A six-axis robot arm stands on a welded steel riser. This part is the riser's upper face, on which the arm's cast base is bolted.

Measured from the arm's vertical axis, x forward:

- Below: a square box, 400 mm outside, of 9.53 mm plate, centred on the axis and welded on.
- Above: six M16 screws at x = 230, −200 and −374, y = ±160 mm; two 12 mm dowels at x = −290, y = ±160 mm. All are set from above.
- The base bears along its rim. Inside it is hollow over x = −390 to 125, y = ±90 mm, and a loop of moving cables hangs there, so that zone must have no cut edges under the loop.
- The bearing surface must be flat after the riser is welded.
- Overturning moment at an emergency stop: up to 10 kN·m.
- The closed box below needs a vent.
- Indoors, 20 a year.

The rear screws lie 174 mm outside the box, so this plate works as a short cantilever. With 10 kN·m over the 604 mm between front and rear screws, the rear pair pulls 16.6 kN. At the box wall that gives 16,600 × 174 / 56,700 = 51 MPa in 30 mm of S235, which is safe.

I plasma-cut 682 × 410 mm from 31.75 mm plate and weld it on. Only then is it faced to 30 mm, drilled, tapped and reamed, so welding can't spoil the flatness or the hole pattern.

Facing follows the base's rim. An island of 470 × 100 mm stays raw; it stands 1.75 mm proud, inside the hollow. The cables so hang over closed plate, not over a large cut opening.

For the machining, the riser is clamped by its foot plate. The island has four 9 mm tooling holes: the rear two can hold a prop under the overhang; the front two lie over the closed box, where a screw finds no hold, and only vent it. The M16 threads go right through, which gives 30 mm of thread. The middle two come out over the edge of the box wall, so drill and tap need care there.

CAD program (build123d, mm):

```python
"""Riser top."""

import math
from collections import namedtuple
from build123d import *

Holes = namedtuple("Holes", "spots way d depth kind", defaults=["through"])  # through, from behind, countersunk, flush, tapped (fine, through), reamed (jig, through)
Seat = namedtuple("Seat", "at way d depth cored lead", defaults=[0, 0])  # round pocket; cored: the hole that is there; lead: lead-in
Facing = namedtuple("Facing", "at way length width")
RingFace = namedtuple("RingFace", "at way d inner")
Pocket = namedtuple("Pocket", "at way length width depth corner")
Groove = namedtuple("Groove", "at way inner d depth")  # a ring groove in a face
WAYS = {"+X": Vector(1, 0, 0), "-X": Vector(-1, 0, 0), "+Y": Vector(0, 1, 0), "-Y": Vector(0, -1, 0), "+Z": Vector(0, 0, 1), "-Z": Vector(0, 0, -1)}
PITCH = {3: 0.5, 4: 0.7, 5: 0.8, 6: 1, 8: 1.25, 10: 1.5, 12: 1.75, 16: 2}  # ISO 261 coarse
CLEAR = {3: 3.4, 4: 4.5, 5: 5.5, 6: 6.6, 8: 9, 10: 11, 12: 13.5, 16: 17.5}  # ISO 273 medium
DRAFT = 1.5  # on sand castings
SKIM = 10  # the face mill clears this much over a faced pad
PORT_PITCH = 1  # oil ports M10 x 1, for plugs to DIN 908
FLUSH_HEAD = 17.92
SINK = 1.5


def facing(at, way):
    """The plane through a point that looks along a way."""
    return Plane(origin=at, x_dir=(0, 1, 0) if "X" in way else (1, 0, 0), z_dir=WAYS[way])


def polar(radius, angle):
    return radius * math.cos(math.radians(angle)), radius * math.sin(math.radians(angle))


BASE_REAR = -410
ANCHORS = [(x, y) for x in (230, -200, -374) for y in (-160, 160)]
BASE_DOWELS = Holes([(-290, y, 0) for y in (-160, 160)], "-Z", 12, 24, "reamed through")
RISER_TOP = 30
RISER_STOCK = 31.75  # the top is faced and drilled once the riser is welded
RISER_FACES = [*[Facing((-69, y, RISER_TOP), "+Z", 750, 190) for y in (-145, 145)], *[Facing((x, 0, RISER_TOP), "+Z", 180, 190) for x in (-440, 210)]]
RISER_TOOLING = Holes([(x, y, RISER_STOCK) for x in (-320, 90) for y in (-25, 25)], "+Z", CLEAR[8], RISER_STOCK)  # in the raw island under the base
RISER_HOLES = [Holes([(x, y, RISER_TOP) for x, y in ANCHORS], "+Z", 16, RISER_TOP, "tapped through"),
               Holes([(x, y, RISER_TOP) for x, y, _ in BASE_DOWELS.spots], "+Z", 12, RISER_TOP, "reamed through")]


def rod(d, start, end, plane=Plane.XY):
    return Solid.make_cylinder(d / 2, end - start, plane.offset(start))


def revolved(profile, plane=Plane.XY, blend=0):
    """A profile of (radius, height) turned about the plane's normal; blend rounds its corners."""
    with BuildPart() as body:
        with BuildSketch(Plane.XZ) as half:
            Polygon(*profile, align=None)
            if blend:
                fillet(half.vertices().filter_by(lambda corner: corner.X > 0), blend)
        revolve(axis=Axis.Z)
    return plane * body.part.solid()


def hull(circles, grow=0):
    """The face inside a band drawn round circles (x, y, radius), which are listed anticlockwise."""
    rounds = [(Vector(x, y), r + grow) for x, y, r in circles]
    pairs = list(zip(rounds, rounds[1:] + rounds[:1]))
    normals = [math.degrees(math.atan2((b - a).Y, (b - a).X) - math.acos((ra - rb) / (b - a).length)) for (a, ra), (b, rb) in pairs]
    edges = []
    for k, ((a, ra), (b, rb)) in enumerate(pairs):
        before, after = normals[k - 1], normals[k]
        arc = [a + Vector(polar(ra, angle)) for angle in (before, before + (after - before) % 360 / 2, after)]
        edges += [Edge.make_three_point_arc(*arc), Edge.make_line(arc[2], b + Vector(polar(rb, after)))]
    return Face(Wire(edges))


def oblong(x0, x1, y0, y1, r):
    return [(x0 + r, y0 + r, r), (x1 - r, y0 + r, r), (x1 - r, y1 - r, r), (x0 + r, y1 - r, r)]


def drafted(circles, start, end, plane=Plane.XY, draft=DRAFT, blend=0, grow=0):
    """An outline extruded along the plane's normal; it narrows toward its end, whose edge is rounded by blend."""
    with BuildPart() as body:
        extrude(hull(circles, grow), amount=abs(end - start), taper=draft)
        if blend:
            fillet(body.faces().sort_by(Axis.Z)[-1].edges(), blend)
    solid = body.part.solid()
    return plane.offset(start) * (solid if end > start else solid.mirror(Plane.XY))


def drilled_depth(holes):
    """How deep the drill's full diameter goes."""
    return holes.depth + {"tapped": 2 * PITCH.get(holes.d, 0), "reamed": 1, "jig reamed": 0.05}.get(holes.kind, 0)


def thread_pitch(holes):
    return PORT_PITCH if "fine" in holes.kind else PITCH[holes.d] if "tapped" in holes.kind else 0


def drill_size(holes):
    if "reamed" in holes.kind and holes.d > 13:
        return round(math.floor((holes.d - 0.1) * 64 / IN) * IN / 64, 3)
    return round(holes.d - (0.2 if "reamed" in holes.kind else thread_pitch(holes)), 1)


def countersink(holes):
    """The depth of the cone for a rivet nut's head, or for a flush screw's."""
    return {"countersunk": SINK, "flush": (FLUSH_HEAD - holes.d) / 2}.get(holes.kind, 0)


def machine(*cuts):
    """Takes faces, seats, keyways and holes off the piece being built."""
    for cut in cuts:
        if isinstance(cut, Holes):
            r, core, deep = cut.d / 2, drill_size(cut) / 2, drilled_depth(cut)
            tip = [(core, -cut.depth), (core, -deep), (0, -deep - 0.36 * core)] if deep > cut.depth else [(0, -cut.depth)]
            mouth = [(r + sink, 0), (r, -sink)] if (sink := countersink(cut)) else [(r, 0)]
            hole = revolved([(0, 0), *mouth, (r, -cut.depth), *tip])
            add([facing(spot, cut.way) * hole for spot in cut.spots], mode=Mode.SUBTRACT)
            continue
        plane = facing(cut.at, cut.way)
        if isinstance(cut, Seat):
            mouth = [(cut.d / 2 + cut.lead, 0), (cut.d / 2, -cut.lead)] if cut.lead else [(cut.d / 2, 0)]
            tool = revolved([(0, 0), *mouth, (cut.d / 2, -cut.depth), (0, -cut.depth)], plane)
        elif isinstance(cut, RingFace):
            tool = rod(cut.d, 0, SKIM, plane)
        elif isinstance(cut, Groove):
            tool = revolved([(cut.inner / 2, 0), (cut.d / 2, 0), (cut.d / 2, -cut.depth), (cut.inner / 2, -cut.depth)], plane)
        elif isinstance(cut, Pocket):
            tool = drafted(oblong(-cut.width / 2, cut.width / 2, -cut.length / 2, cut.length / 2, cut.corner), -cut.depth, 1, plane, 0)
        elif isinstance(cut, Facing):
            tool = drafted(oblong(-cut.length / 2, cut.length / 2, -cut.width / 2, cut.width / 2, 25), 0, SKIM, plane, 0)
        else:
            ends = [(0, side * (cut.length - cut.width) / 2, cut.width / 2) for side in (-1, 1)]
            tool = drafted(ends, -cut.depth, 1, plane, 0)
        add(tool, mode=Mode.SUBTRACT)


def pierce(spots, d, top):
    """Round holes straight through a flat piece."""
    add([rod(d, 0, top, Plane((x, y, 0))) for x, y in spots], mode=Mode.SUBTRACT)


def shaped_plate(corners, t, spots=(), d=0, blend=0):
    with BuildPart() as sheet:
        with BuildSketch() as outline:
            Polygon(*corners, align=None)
            if blend:
                fillet(outline.vertices(), blend)
        extrude(amount=t, dir=(0, 0, 1))
        if spots:
            pierce(spots, d, t)
    return sheet.part


def riser_top_blank():
    """Closed and smooth under the loop of the arm's harness; the front tooling holes vent the riser"""
    return shaped_plate([(BASE_REAR, -205), (272, -205), (272, 205), (BASE_REAR, 205)], RISER_STOCK, blend=20)


with BuildPart() as top:
    add(riser_top_blank())
    machine(RISER_TOOLING, *RISER_FACES, *RISER_HOLES)

result = top.part
```
